Behind the suction mouth of a cleaning robot a soft lip wipes the floor; this part clamps the lip's 1 mm flange against the belly, 14 mm above the ground. From the robot's centre (x sideways, y to the rear), the 1.4 mm thick blade follows (±38.7, 27.6), (±41.3, 1.7) and (±62.6, −21.4) on its inner side, and the shallow recess round the part runs 0.6 mm outside (±49.5, 41.5), (±52.7, 6) and (±70.5, −13.5). Seven countersunk 2.6 mm screws with 5.2 mm heads sit at (0, 37), (±42.5, 34.8), (±47.7, 3.8) and (±63, −13), where the flange has 5.6 mm holes. The lip drags over grit and joints, and nothing rigid may come within 9 mm of the ground. Yearly need: 100,000.

A soft flange held by screws alone would pucker between them, so a stiff ABS band holds it flat along its whole length. The band is open at the front, where dirt comes in, and is about 12 mm wide behind the mouth.

Its inner edge follows the blade with 0.1 mm of room, so it backs the blade when the floor drags it rearward.

Tightening must not crush the flange. A 5.4 mm spigot round each screw passes through the flange's hole and meets the belly first. At the screws the flange then keeps 0.85 mm of its 1 mm, a squeeze of 15% that no screwdriver setting can change. Between them it is less. Behind the mouth the screws stand 43 mm apart, and 15% all the way would take about 9 N/mm (rubber of 5 MPa, 12 mm wide), which would bow the band by some 1 mm (ABS of 2300 MPa, ends held). So the band gives way by about 0.15 mm and the squeeze fades to almost nothing midway. The gap there stays at about the flange's own 1 mm, too little for it to pucker.

The band is 3.15 mm thick and ends 10 mm above the ground. Its countersinks take the screw heads, so no head catches on thresholds. All features draw straight up or down, and a plain two-part mould makes it.

CAD program (FreeCAD, mm):

```python
"""Scraper frame."""

import math
import FreeCAD as App
import Part
from FreeCAD import Vector

DRAFT = 1.0
FLOOR_Z = 14
SCRAPER_OUT = [(49.5, 41.5, 9), (52.7, 6, 6), (70.5, -13.5, 6), (63.6, -20.6)]
SCRAPER_IN = [(38.7, 27.6, 2), (41.3, 1.7), (62.6, -21.4)]
SCRAPER_SCREWS = [(0, 37), *[(s * x, y) for x, y in ((42.5, 34.8), (47.7, 3.8), (63, -13)) for s in (1, -1)]]
SCRAPER_Z = 10
LIP_T = 1.4
LIP_FLANGE = 1.0
LIP_SQUEEZE = 0.15


def outline(corners, z):
    """A closed wire at height z through corners (x, y) or (x, y, radius)."""
    points, turns = [Vector(c[0], c[1], z) for c in corners], []
    for k, corner in enumerate(corners):
        here = points[k]
        if len(corner) < 3 or corner[2] <= 0:
            turns.append([here])
            continue
        back = (points[k - 1] - here).normalize()
        on = (points[(k + 1) % len(points)] - here).normalize()
        half, radius = math.acos(back.dot(on)) / 2, corner[2]
        middle = here + (back + on).normalize() * (radius / math.sin(half) - radius)
        turns.append([here + back * (radius / math.tan(half)), middle, here + on * (radius / math.tan(half))])
    edges = []
    for before, turn in zip(turns[-1:] + turns, turns):
        edges.append(Part.LineSegment(before[-1], turn[0]).toShape())
        if len(turn) > 1:
            edges.append(Part.Arc(*turn).toShape())
    return Part.Wire(edges)


def beside(corners, by, closed=False):
    """A run of corners moved to its left, with radii to suit."""
    points, moved = [Vector(c[0], c[1], 0) for c in corners], []
    ways = [(b - a).normalize() for a, b in zip(points, points[1:] + points[:1])]
    for k, corner in enumerate(corners):
        come = ways[k - 1] if closed or k else ways[0]
        go = ways[k] if closed or k < len(points) - 1 else come
        point = points[k] + Vector(-come.y - go.y, come.x + go.x, 0) * (by / (1 + come.dot(go)))
        radius = corner[2] - math.copysign(1, come.cross(go).z) * by if len(corner) > 2 else 0
        moved.append((point.x, point.y, radius if radius > 0.3 else 0))
    return moved


def across(half):
    """Corners on one side, followed by their mirror images on the other."""
    return half + [(-c[0], *c[1:]) for c in half[::-1] if c[0]]


def lip_run(by):
    """The scraper's inner edge from tip to tip, moved outward."""
    run = across(SCRAPER_IN)
    return beside(run[3:] + run[:3], by)


def scraper_corners(by):
    """The scraper's corners, clockwise from above."""
    run = across(SCRAPER_OUT)
    return (run[4:] + run[:4])[1:-1] + lip_run(by)[::-1]


top = FLOOR_Z - LIP_FLANGE + LIP_SQUEEZE

# frame, narrowing downward by the draft
corners = scraper_corners(LIP_T + 0.1)
inset = (top - SCRAPER_Z) * math.tan(math.radians(DRAFT))
frame = Part.makeLoft([outline(corners, top), outline(beside(corners, -inset, closed=True), SCRAPER_Z)], True, True)

# spigots that limit the squeeze
spigots = [Part.makeCylinder(5.4 / 2, FLOOR_Z - top + 0.5, Vector(x, y, top - 0.5)) for x, y in SCRAPER_SCREWS]
frame = frame.multiFuse(spigots).removeSplitter()

# countersunk screw holes
section = Part.Face(Part.makePolygon([
    Vector(0, 0, SCRAPER_Z),
    Vector(2.7, 0, SCRAPER_Z),
    Vector(1.45, 0, SCRAPER_Z + 1.25),
    Vector(1.45, 0, FLOOR_Z),
    Vector(0, 0, FLOOR_Z),
    Vector(0, 0, SCRAPER_Z),
]))
hole = section.revolve(Vector(0, 0, 0), Vector(0, 0, 1), 360)
for x, y in SCRAPER_SCREWS:
    frame = frame.cut(hole.translated(Vector(x, y, 0)))

result = frame
Part.show(result)
```
